Nine valve holders hang on this bar and are slid along it by hand to suit each mould. Their jaws open 22.1 mm high and reach 11 mm back over the bar from its front face; an M4 screw in each upper jaw presses down 6 mm behind that face. The outermost valves may stand 340 mm apart, and a holder is 28 mm wide. Behind the bar, a plate in the middle has M5 threads at x = ±20.5, and a paste distributor has the same pair about x = −119, all at mid-height. Holders must pass freely over these fixings. The bar carries 6 kg at most, spread along it, and paste drips on it. 120 are needed a year.

The jaws settle the height: flat bar of 6061-T6 is sawn to 404 mm and milled to 22 mm high, 0.1 mm under the jaws' opening. The length leaves 18 mm beyond the outermost holders. At 12 mm thick, the bar is 1 mm deeper than the jaws, so they never touch what lies behind.

It hangs from its middle, with 181 mm free at each side. Half the load, 29 N spread over that length, bends the end by 29 × 181³ / (8 × 69,000 × 10,650) = 0.03 mm.

A track 5 mm wide and 1 mm deep runs along the top. The holders' screws press in it, and its edges keep a slightly loose holder from coming off forward. The four M5 heads sink 5.5 mm into the front so that the holders slide over them. A shallow groove, 3 × 1 mm, runs along the front face. The bar is anodised.

The model, in CadQuery:

```python
"""Valve bar."""

import cadquery as cq


def both(size, centre=0):
    return (centre - size, centre + size)


CLEAR = {3: 3.4, 4: 4.5, 5: 5.5, 6: 6.6, 8: 9}
SINK = {3: 6.5, 4: 7.5, 5: 9.5, 6: 11}
BAR_L = 404
BAR_H = 22
BAR_T = 12
BAR_SCREWS = both(20.5)
BAR_TRACK, BAR_GROOVE = (5, 1), (3, 1)
MANIFOLD_X = -119

# track for the holders' screws
track = (
    cq.Workplane("XY", origin=(0, BAR_T / 2, BAR_H / 2 - BAR_TRACK[1]))
    .box(BAR_L, BAR_TRACK[0], BAR_TRACK[1], centered=(True, True, False))
)
groove = cq.Workplane("XY").box(BAR_L, BAR_GROOVE[1], BAR_GROOVE[0], centered=(True, False, True))

result = (
    cq.Workplane("XY")
    .box(BAR_L, BAR_T, BAR_H, centered=(True, False, True))
    .cut(track)
    .cut(groove)
    .copyWorkplane(cq.Workplane("XZ"))
    .pushPoints([(x + dx, 0) for x in (0, MANIFOLD_X) for dx in BAR_SCREWS])
    .cboreHole(CLEAR[5], SINK[5], BAR_T - 6.5)
)
```
